A child's finger pulls this lever to curl one finger of a toy mechanical hand. It turns through 25° on an 8 mm sleeve, between two cheeks 3.4 mm apart that reach 24.5 mm forward of the pivot; from that pivot, X forward and Z up, a back plate lies at Z 11.5 and must stop the lever at rest, a tendon strip comes from ahead and above at 32° with an eye of 9 x 3.6 mm at X 63, Z -16.5, and a felt finger loop is clamped at X 32, Z -59, on a line leaning 22°, by a tab of 16 x 3 mm. The child may pull the loop with 25 N, which puts up to 36 N in the strip; 180,000 are needed a year.

All the forces lie in one plane, so a flat profile suits: 3 mm MDF, laser cut, with 0.4 mm of side play between the cheeks. The bore is 8.4 mm.

The lever is a sickle. It goes forward to the strip's eye, then curves down and back to the loop, which leaves room for the child's finger. The eye hangs on a downward hook ahead of an open notch, so the strip goes on by hand and its pull seats it.

The narrowest part of the sickle, between its inner curve and that notch, is about 13 mm wide. The loop's 25 N acts 28 mm from it: 25 x 28 / (3 x 13² / 6) = 8 MPa. The hook's neck sees an estimated 14 MPa, to be tested.

A long hump on top reaches Z 11.45 and rests on the plate when the hand is open. It also stays between the cheeks through the whole swing, which keeps the lever upright. The loop's tab goes through a 16.2 x 3.2 mm slot.

The part in CadQuery (millimetres):

```python
"""Long lever, drawn flat with the pivot at the origin: X runs forward, and Y here is the brief's Z."""

from math import tan
import cadquery as cq

BOARD = 3
FIT = 0.2
SLOT = BOARD + FIT
SHORT_TAB = 16
LEVER_HOOK = [(53.5, -18, 3), (58.9, -18, 2), (60.3, -26.5, 2.4), (66.3, -26, 3), (66.3, -13.5, 7), (55, -9.3, 12)]
LEVER_BACK = [(44, 3.5, 30), (25, 9.5, 4), (23, 11.45, 1), (4, 11.45, 2), (1, 8, 2), (-8, 8, 7.9), (-8, -8.5, 7.9), (10, -6.5, 20), (34, -10, 16)]
LONG_SICKLE = [(43, -24, 16), (38, -45, 16), (23, -50.7, 2), (31, -71, 2), (51, -60, 30), (58.5, -36, 30)]
LEVER_SLOT = [(8.4, 0.8), (9.6, -1.4), (12.5, -2.2)]
LONG_CLAMP = (31.7, -59, 22)
SLEEVE = 8


def rounded(points, radii):
    """A closed wire through points, each corner rounded as far as its sides allow."""
    count = len(points)
    sides = [points[(i + 1) % count] - points[i] for i in range(count)]
    halves = [sides[i - 1].getAngle(sides[i]) / 2 for i in range(count)]
    wanted = [r * tan(h) for r, h in zip(radii, halves)]
    room = [min(1, sides[i].Length / (wanted[i] + wanted[(i + 1) % count] or 1e-9)) for i in range(count)]
    backs = [wanted[i] * min(room[i - 1], room[i]) for i in range(count)]
    edges = []
    for i, point in enumerate(points):
        before, after = sides[i - 1].normalized(), sides[i].normalized()
        if backs[i] > 1e-6:
            edges.append(cq.Edge.makeTangentArc(point - before * backs[i], before, point + after * backs[i]))
        if sides[i].Length - backs[i] - backs[(i + 1) % count] > 1e-6:
            edges.append(cq.Edge.makeLine(point + after * backs[i], point + sides[i] - after * backs[(i + 1) % count]))
    return cq.Wire.assembleEdges(edges)


HALF = BOARD / 2
corners = LEVER_HOOK + LEVER_BACK + LONG_SICKLE
outline = rounded([cq.Vector(c[0], c[1], 0) for c in corners], [c[2] for c in corners])

x, y, tilt = LONG_CLAMP
pivot = cq.Workplane("XY").circle(SLEEVE / 2 + FIT).extrude(BOARD, both=True)
arc_slot = (
    cq.Workplane("XY")
    .moveTo(*LEVER_SLOT[0])
    .threePointArc(*LEVER_SLOT[1:])
    .wire()
    .offset2D(BOARD / 2)
    .extrude(BOARD, both=True)
)
clamp_slot = (
    cq.Workplane("XY")
    .transformed(offset=(x, y, 0), rotate=(0, 0, tilt))
    .rect(SLOT, SHORT_TAB + FIT)
    .extrude(BOARD, both=True)
)

result = (
    cq.Workplane("XY")
    .add(outline)
    .toPending()
    .extrude(HALF, both=True)
    .cut(pivot)
    .cut(arc_slot)
    .cut(clamp_slot)
)
```
